- A 15 mm pivot shaft crosses a robot's hull, and an angle sensor on it must be kept from turning. This part holds the sensor's case.
- Datum: the shaft's axis at the hull's middle plane. x runs along the hull toward its near end, z up, y along the shaft.
- Sensor: 40 mm across, 11 thick, 19 g, hollow, gripping the shaft itself. Its mounting face lies on the middle plane, with M3 threads 17 mm above and below the axis.
- Support: a 15 mm square bar across the hull. Its face stands at x = -26.3 and its middle at z = -15.5, with M3 threads at y = -12 and -22, on the side away from the sensor.
- The hull's floor lies at z = -23 as far as x = 8.2, and from there bends up, at an inner radius of 3 mm, to rise at 30 degrees toward the near end.
- Load: the sensor's drag, shaking, and tugs on its cable.
- Dusty, dry. 10 a year.

The sensor's face and the bar's face stand at right angles, so one bent sheet joins them. The load is slight. I take 2 mm 5052, which bends well at an inner radius of 2 mm, laser-cut and tumbled to take off the edges.

The upright plate is 44 mm high, enough for both sensor screws, and ends 1 mm above the level part of the hull's floor. A 17 mm hole leaves 1 mm all round the shaft, so only the sensor touches it.

The leg is 13 mm wide and lies within the bar's 15 mm face. It runs far enough along the bar for both M3 screws; two of them stop the bracket from swivelling. Since the leg is narrower than the plate, a relief beside the bend keeps the rest of the edge flat. The outer corners are rounded at 6 mm; the lower one needs it, and so clears the rising floor by 0.56 mm.

The part in FreeCAD (millimetres):

```python
"""Sensor bracket. Origin and x are the brief's, but y points up, and z runs along the shaft, away from the sensor (the brief's -y)."""

import math
import FreeCAD as App
import Part
from FreeCAD import Vector

BELT_PITCH = 10
TRACK_TEETH = 28
MAIN_BELT_TEETH = 88
BELT_EASE = 0.4  # the axles stand so much closer than the belt is long, so that it slips on slack
AXLE_X = ((MAIN_BELT_TEETH - TRACK_TEETH) * BELT_PITCH / 2 - BELT_EASE) / 2
HULL_DEPTH = 26
BAR = 15
BELLY_T = 3
BELLY_Z = BELLY_T - HULL_DEPTH
LOWER_BARS = [(x, BELLY_Z + BAR / 2) for x in (-116, 116)]
PIVOT_D = 15
ENCODER_SCREW_R = 17
SENSOR_SCREW_YS = (12, 22)
SHEET_T = 2
CLEARANCE = {2: 2.4, 2.5: 2.9, 3: 3.4, 4: 4.5, 5: 5.5, 6: 6.6}  # ISO 273
NX = Vector(-1, 0, 0)
PZ = Vector(0, 0, 1)
ORIGIN = Vector(0, 0, 0)


def clear(points, way, size, depth):
    return [rod(Vector(*point), way, CLEARANCE[size], depth) for point in points]


def block(xs, ys, zs):
    return Part.makeBox(xs[1] - xs[0], ys[1] - ys[0], zs[1] - zs[0], Vector(xs[0], ys[0], zs[0]))


def rod(point, way, d, length):
    return Part.makeCylinder(d / 2, length, point, way)


def flange(start, end, t, leg):
    """Bends a straight leg up from the edge start-end of a sheet that lies to its left; the inner radius is one thickness."""
    along = end - start
    out = Vector(along).normalize().cross(PZ)
    run = PZ * leg

    def arc(radius, turn):
        a = math.radians(turn)
        return end + out * (radius * math.sin(a)) + PZ * (2 * t - radius * math.cos(a))

    section = Part.Wire([
        Part.Arc(arc(t, 0), arc(t, 45), arc(t, 90)).toShape(),
        Part.LineSegment(arc(t, 90), arc(t, 90) + run).toShape(),
        Part.LineSegment(arc(t, 90) + run, arc(2 * t, 90) + run).toShape(),
        Part.LineSegment(arc(2 * t, 90) + run, arc(2 * t, 90)).toShape(),
        Part.Arc(arc(2 * t, 90), arc(2 * t, 45), arc(2 * t, 0)).toShape(),
        Part.LineSegment(arc(2 * t, 0), arc(t, 0)).toShape(),
    ])
    return Part.Face(section).extrude(start - end)


SENSOR_FACE = LOWER_BARS[1][0] + BAR / 2 - AXLE_X  # the cross member's face, from the pivot
SENSOR_SCREWS = [(SENSOR_FACE + SHEET_T, LOWER_BARS[1][1], y) for y in SENSOR_SCREW_YS]
ENCODER_SCREWS = [(-ENCODER_SCREW_R, 0), (ENCODER_SCREW_R, 0)]

edge, low, high = SENSOR_FACE + 2 * SHEET_T, BELLY_Z + 1, BELLY_Z + BAR - 1
bracket = block((edge, 14), (low, -low), (0, SHEET_T))
bracket = bracket.cut(block((edge, edge + SHEET_T), (high, -low), (0, SHEET_T)))  # relief beside the bend
corners = [e for e in bracket.Edges
           if abs(e.CenterOfMass.x - 14) < 1e-4 and abs(e.CenterOfMass.z - SHEET_T / 2) < 1e-4]
bracket = bracket.makeFillet(6, corners)
bracket = bracket.fuse(flange(Vector(edge, high, 0), Vector(edge, low, 0), SHEET_T, 24)).removeSplitter()
bracket = bracket.cut(rod(ORIGIN, PZ, PIVOT_D + 2, SHEET_T))
for hole in clear([(y, x, 0) for x, y in ENCODER_SCREWS], PZ, 3, SHEET_T) + clear(SENSOR_SCREWS, NX, 3, SHEET_T):
    bracket = bracket.cut(hole)

result = bracket.removeSplitter()
Part.show(result)
```
